- Insulating base of a rotary potentiometer. It carries the resistor and the pick-up conductor, guides the rotor's rear end and holds three terminals.
- Datum: shaft axis and the front face.
- Two sets of sliding fingers turn 300°, the resistor's centred upward. They cover radii 3.58 to 4.72 mm (resistor) and 2.04 to 2.76 mm (pick-up), and may wander 0.2 mm.
- Rotor: a 2.9 mm pilot, 1.1 mm long, with 0.1 mm play. A 3.6 mm shoulder presses on the face, with 55 N at worst.
- Terminals: 1.65 mm barrels, swelled to 1.8 mm, 6.7 mm below the axis at 3.6 mm pitch. They bend rearward from 8.5 mm below.
- Frame: 12 mm wide, its top 5.7 mm above the axis, with 1.8 mm corners. Four tabs, 2.0 mm wide with inner faces 5.6 mm from the centreline, sit 2.7 mm above and below the axis and fold behind.
- 10 kΩ, linear, 20 V at most.
- Yearly need: 2,000,000.

The base is 0.8 mm FR4, cut from panels on which the inks are screened and cured. The 1.1 mm pilot passes right through it.

The resistor is a carbon ring 1.7 mm wide at 4.15 mm mean radius, which leaves 0.28 mm outside the fingers on each edge. Its even width makes the law linear. Over the 290° that carry current it has 12.2 squares, so 820 Ω ink gives 10 kΩ. A 2.0 mm gap at the bottom lets the pick-up's lead out. The pick-up is a full silver ring, 1.2 mm wide at 2.4 mm mean radius, 0.3 mm inside the carbon.

The inks that the fingers wipe don't reach the terminals by themselves. So 2.8 mm silver rings lie round the terminals' holes, under their pads, and 1.0 mm wide silver leads run from them: from the outer two to lands under the carbon's ends, which start 145° either side of the top, and from the middle one to the pick-up. The middle lead clears the lands by 0.5 mm. The silver is screened first, so the carbon stands 0.015 mm higher on the lands, and the fingers climb this in the last 5° of travel each way.

The pick-up's inner edge is 3.6 mm across, the same as the rotor's shoulder, so the pilot's play lets the shoulder ride up to 0.05 mm onto the silver and wear it. The silver can't draw back, as the wandering fingers reach in to 1.84 mm radius. The rotor's designer is therefore asked to bring the shoulder down to 3.3 mm before the parts are made, which leaves 0.15 mm all round. Its 1.5 mm² seat then bears the 55 N at 37 MPa.

The centre hole is 3.0 mm and the terminals' holes are 1.8 mm. Four notches, 2.25 mm wide with 0.5 mm corner radii, take the frame's tabs. The round corners meet the tabs' edges within about 0.03 mm and so centre the board. The lower edge lies 8.5 mm below the axis, where the terminals' bend begins.

CAD program (FreeCAD, mm):

```python
"""Track board. The origin is on the shaft's axis at the rear face; the front face is at z = 0.8, and +Y is up."""

import math

import FreeCAD as App
import Part
from FreeCAD import Vector

PIN_PITCH = 3.6
SHEET = 0.4
WIDTH = 12.0
BACK = 5.7
WRAP_R = 1.4
TAB_Y = 2.7
CLINCH_R = 0.2
BOARD_FRONT, BOARD_R = 8.5, 1.3
BOARD_T, PILOT_HOLE = 0.8, 3.0
NOTCH_WIDTH, NOTCH_R = 2.25, 0.5  # their round corners meet the tabs' edges and centre the board
COLLECTOR_R, COLLECTOR_WIDTH = 2.4, 1.2
TRACK_R = 4.15
TRACK_WIDTH = 1.7
TRACK_GAP = 2.0
TRACK_ANGLE = 290  # between the lands under the carbon's ends
INK_T = 0.015
EYELET_Y = 6.7
EYELET_HOLE = 1.8
LEAD_RING_D = 2.8  # silver round the terminals' holes, under their pads
LEAD_WIDTH, LEAD_LENGTH, LEAD_TURN = 1.0, 4.0, 32  # from the holes' centres; the outer two slant in to the lands
PINS = [-PIN_PITCH, 0, PIN_PITCH]
EYELETS = [(x, -EYELET_Y) for x in PINS]


def upright_edges(shape):
    """Edges that run through the board's thickness."""
    return [e for e in shape.Edges if e.BoundBox.ZLength > BOARD_T / 2]


def ink_ring(radius, width):
    """Ring of ink on the front face, given by its mean radius."""
    base = Vector(0, 0, BOARD_T)
    outer = Part.makeCylinder(radius + width / 2, INK_T, base)
    return outer.cut(Part.makeCylinder(radius - width / 2, INK_T, base))


def carbon_track():
    """The resistor: an open ring, whose gap lets the collector's lead out."""
    gap = Part.makeBox(TRACK_GAP, WIDTH, INK_T, Vector(-TRACK_GAP / 2, -WIDTH, BOARD_T))
    return ink_ring(TRACK_R, TRACK_WIDTH).cut(gap)


def carbon_ends():
    """The track's ends, beyond the angle that carries current; silver lands of the same outline lie under them."""
    points = [Vector(0, 0, 0)]
    for angle in (90 + TRACK_ANGLE / 2, 90 - TRACK_ANGLE / 2):
        a = math.radians(angle)
        points.append(Vector(WIDTH * math.cos(a), WIDTH * math.sin(a), 0))
    outline = Part.makePolygon(points + [points[0]])
    sector = Part.Face(outline).extrude(Vector(0, 0, 2 * BOARD_T))
    return carbon_track().common(sector)


def lead(x, turn):
    """Silver ring under a terminal's pad, with the lead that runs inward from it."""
    strip = Part.makeBox(LEAD_WIDTH, LEAD_LENGTH, INK_T, Vector(-LEAD_WIDTH / 2, 0, BOARD_T))
    pad = Part.makeCylinder(LEAD_RING_D / 2, INK_T, Vector(0, 0, BOARD_T))
    shape = strip.fuse(pad)
    shape.rotate(Vector(0, 0, 0), Vector(0, 0, 1), turn)
    shape.translate(Vector(x, -EYELET_Y, 0))
    return shape


notches = []
notch_depth = SHEET + CLINCH_R
for x in (-WIDTH / 2, WIDTH / 2):
    for y in (-TAB_Y, TAB_Y):
        notch = Part.makeBox(
            2 * notch_depth, NOTCH_WIDTH, BOARD_T, Vector(x - notch_depth, y - NOTCH_WIDTH / 2, 0)
        )
        notches.append(notch.makeFillet(NOTCH_R, upright_edges(notch)))

board = Part.makeBox(WIDTH, BOARD_FRONT + BACK, BOARD_T, Vector(-WIDTH / 2, -BOARD_FRONT, 0))
board = board.makeFillet(BOARD_R, [e for e in upright_edges(board) if e.CenterOfMass.y < 0])
board = board.makeFillet(WRAP_R + SHEET, [e for e in upright_edges(board) if e.CenterOfMass.y > 0])
board = board.cut(notches)
board = board.cut(Part.makeCylinder(PILOT_HOLE / 2, BOARD_T))

# the wiped inks: collector ring and carbon track
collector = ink_ring(COLLECTOR_R, COLLECTOR_WIDTH)
track = carbon_track()

# silver leads join the terminals to the inks
leads = [lead(x, turn) for x, turn in zip(PINS, (-LEAD_TURN, 0, LEAD_TURN))]

# the carbon's ends stand one ink higher, on their lands; the terminals' holes pass through board and silver
ends = carbon_ends()
ends.translate(Vector(0, 0, INK_T))
holes = [Part.makeCylinder(EYELET_HOLE / 2, 2 * BOARD_T, Vector(x, y, 0)) for x, y in EYELETS]

result = board.multiFuse([collector, track, ends] + leads).cut(holes).removeSplitter()
Part.show(result)
```
